This is the fixed housing of a live lathe centre: it holds the bearings of a turning point and wedges into the tailstock quill. Distances run back from its front face.

- Quill: Morse 3, 23.825 mm at 60, narrowing 0.0502 per mm.
- End face at 136, closed by an M12 plug, 18 long, with a 14 mm collar. A 10 mm rod must pass through to the shaft.
- From the front: ring nut M44 x 1 at 0 to 7.5; bearing 42 outside at 7.5 to 19.5; thrust bearing 35 outside at 23.5 to 33.5, not touching; spacer 37.8 outside, back face at 38.5, bringing 4,000 N; bearing 35 outside at 39.1 to 50.1.
- Nut and both bearings need 0.6 mm of axial freedom.
- Press-in oiler, 6 x 6, feeding the thrust balls at 28.5.
- Side load 2,000 N, 26 mm ahead of the face.
- Head at most 58 across, gripped with oily hands.
- 5,000 a year.

The side load bends the shank where it meets the head, so head and shank are one forging in 42CrMo4, then turned, hardened, blackened and ground. Bar would lose about 1.1 kg in chips round each shank.

The head is 52 mm across and 55 long. Its bores step down from the front, 44, 42, 38 and 35 mm, so the whole spindle group enters from one side. The step at 38.5 takes the thrust. Both bearing bores end 0.6 mm past their rings, and each ground bore ends in a run-out groove.

At the root, 2,000 N × 81 mm = 162 N m. An R1.5 fillet blends taper and shoulder and ends 3.5 mm short of the gauge line.

The oiler's hole, 6.2 mm deep, stops at a 0.8 mm floor with a 3 mm oil hole, so the oiler cannot be pressed through into the bearing. A 10.2 mm bore passes the rod and suits the M12 thread. Two sunken knurls give grip and stay clear of the wheel that grinds the bands.

The model, in build123d:

```python
"""Body."""

from math import pi
from build123d import *

FRONT_OD = 42
FRONT_W = 12
REAR_OD = 35
REAR_W = 11
THRUST_W = 10
SEAT_FIT = 0.005  # H5: both outer rings slide
FLOAT = 0.6  # room behind the front outer ring and on both sides of the rear one, so that neither takes the thrust
INNER_SPACER_T = 4
OUTER_SPACER_T = 5
EDGE, SMALL_EDGE = 0.5, 0.3
LEAD_L = 1  # lead-in of each bearing seat
UNDERCUT_DEPTH = 0.3
CAP_THREAD = 44
CAP_L = 7.5
HEAD_D, HEAD_L, SHOULDER_R = 52, 55, 4
NOSE_D, NOSE_L = 49, 10
OILER_Z = 29.5
BAND_W, KNURL_W, KNURL_D, KNURL_FLANK = 8, 9.5, 51, 0.6
KNURL_TEETH, KNURL_ROWS, KNURL_DEPTH, KNURL_LAND = 112, 7, 0.5, 0.06  # diamond knurl, DIN 82 RGE 1.2
KNURL_ROOT = KNURL_D - KNURL_DEPTH
KNURL_STEP = (KNURL_W - 2 * KNURL_FLANK) / (KNURL_ROWS + 1)
KNURL_STARTS = (OILER_Z - BAND_W / 2 - KNURL_W, OILER_Z + BAND_W / 2)
GAUGE_D, TAPER, GAUGE_GAP, SHANK_IN = 23.825, 0.0502, 5, 81  # Morse 3, ISO 296; the length in the quill includes tail and plug
ROOT_R = 1.5  # the taper blends into the shoulder
TAIL_D, TAIL_L = 19, 3
TAIL_THREAD = 12
TAIL_THREAD_L = 22
SHANK_BORE = 10.2  # takes the rod that drives the spindle out
RELIEF_D, RELIEF_W = 44.4, 2  # behind the cap's thread
CHAMBER_D, FUNNEL_L = 38, 3  # round the thrust bearing; a cone leads the outer spacer into it
RUNOUT_W = 2  # at the bottom of each ground bore
PLUG_RIM = 2
PLUG_DOME = 2
COLLAR_L = 1
PLUG_H = COLLAR_L + PLUG_RIM + PLUG_DOME
FRONT_Z = CAP_L
SEAT_Z = FRONT_Z + FLOAT  # the cap can follow the ring this far
RELIEF_Z = SEAT_Z - RELIEF_W
INNER_SPACER_Z = FRONT_Z + FRONT_W
LEDGE_Z = INNER_SPACER_Z + FLOAT
THRUST_Z = INNER_SPACER_Z + INNER_SPACER_T
OUTER_SPACER_Z = THRUST_Z + THRUST_W
STEP_Z = OUTER_SPACER_Z + OUTER_SPACER_T  # this step takes the tailstock's thrust
REAR_Z = STEP_Z + FLOAT
FLOOR_Z = REAR_Z + REAR_W + FLOAT
GAUGE_Z = HEAD_L + GAUGE_GAP
BODY_L = GAUGE_Z + SHANK_IN - PLUG_H
TAPER_END = BODY_L - TAIL_L
OILER_D = 6
OILER_L = 6
OILER_SUNK = 0.2
OIL_HOLE = 3  # through the floor that the oiler is pressed down to
UP = (Align.CENTER, Align.CENTER, Align.MIN)


def taper_d(z):
    """Diameter of the Morse taper at z from the nose."""
    return GAUGE_D - TAPER * (z - GAUGE_Z)


def rim(piece, d, z):
    """The circular edge of diameter d at height z."""
    circles = piece.edges().filter_by(GeomType.CIRCLE)
    return [e for e in circles if abs(2 * e.radius - d) < 1e-4 and (e.arc_center - Vector(0, 0, z)).length < 1e-4]


def make_knurl_tooth():
    across = pi * KNURL_ROOT / KNURL_TEETH / 2 - KNURL_LAND
    along = KNURL_STEP - KNURL_LAND
    with BuildPart() as tooth:
        with BuildSketch(Plane.YZ.offset(KNURL_ROOT / 2 - KNURL_LAND / 2)) as foot:
            Polygon((across, 0), (0, along), (-across, 0), (0, -along), align=None)
        loft([foot.sketch, Vertex(KNURL_ROOT / 2 + KNURL_DEPTH, 0, 0)], ruled=True)
    return tooth.part


front, rear = FRONT_OD + SEAT_FIT, REAR_OD + SEAT_FIT
bores = [
    (CAP_THREAD, 0, RELIEF_Z), (RELIEF_D, RELIEF_Z, SEAT_Z),
    (front, SEAT_Z, LEDGE_Z), (CHAMBER_D, LEDGE_Z, STEP_Z), (rear, STEP_Z, FLOOR_Z),
    *[(d + 2 * UNDERCUT_DEPTH, z - RUNOUT_W, z) for d, z in ((FRONT_OD, LEDGE_Z), (CHAMBER_D, STEP_Z), (REAR_OD, FLOOR_Z))],
    (SHANK_BORE, FLOOR_Z, BODY_L), (TAIL_THREAD, BODY_L - TAIL_THREAD_L, BODY_L),
]
leads = [(front + 2 * EDGE, front, SEAT_Z, LEAD_L), (rear + 2 * EDGE, rear, STEP_Z, LEAD_L),
         (FRONT_OD, CHAMBER_D, LEDGE_Z, FUNNEL_L)]
tooth = make_knurl_tooth()
with BuildPart() as body:
    with BuildSketch(Plane.XZ):
        Polygon((0, 0), (NOSE_D / 2, 0), (HEAD_D / 2, NOSE_L), (HEAD_D / 2, HEAD_L),
                (taper_d(HEAD_L) / 2, HEAD_L), (taper_d(TAPER_END) / 2, TAPER_END),
                (TAIL_D / 2, TAPER_END), (TAIL_D / 2, BODY_L), (0, BODY_L), align=None)
        with Locations(*[(HEAD_D / 2, z + KNURL_W / 2) for z in KNURL_STARTS]):  # sunken diamond knurls
            Polygon((0, -KNURL_W / 2), (0, KNURL_W / 2), ((KNURL_ROOT - HEAD_D) / 2, KNURL_W / 2 - KNURL_FLANK),
                    ((KNURL_ROOT - HEAD_D) / 2, KNURL_FLANK - KNURL_W / 2), align=None, mode=Mode.SUBTRACT)
    revolve(axis=Axis.Z)
    fillet(rim(body, HEAD_D, HEAD_L), SHOULDER_R)
    fillet(rim(body, taper_d(HEAD_L), HEAD_L), ROOT_R)
    chamfer(rim(body, NOSE_D, 0) + rim(body, TAIL_D, BODY_L), EDGE)
    for d, start, end in bores:
        with Locations((0, 0, start)):
            Cylinder(d / 2, end - start, align=UP, mode=Mode.SUBTRACT)
    for mouth, d, start, length in leads:
        with Locations((0, 0, start)):
            Cone(mouth / 2, d / 2, length, align=UP, mode=Mode.SUBTRACT)
    chamfer(rim(body, CAP_THREAD, 0) + rim(body, TAIL_THREAD, BODY_L), SMALL_EDGE)
    with Locations(Location((HEAD_D / 2, 0, OILER_Z), (0, 90, 0))):  # the oiler's seat opens onto the thrust balls
        CounterSinkHole(OILER_D / 2, OILER_D / 2 + SMALL_EDGE, OILER_SUNK + OILER_L, 90)
        Hole(OIL_HOLE / 2, HEAD_D / 2)
    with Locations(*[Location((0, 0, z + KNURL_FLANK + row * KNURL_STEP), row % 2 * 180 / KNURL_TEETH)
                     for z in KNURL_STARTS for row in range(1, KNURL_ROWS + 1)]):
        with PolarLocations(0, KNURL_TEETH):
            add(tooth)

result = body.part
```
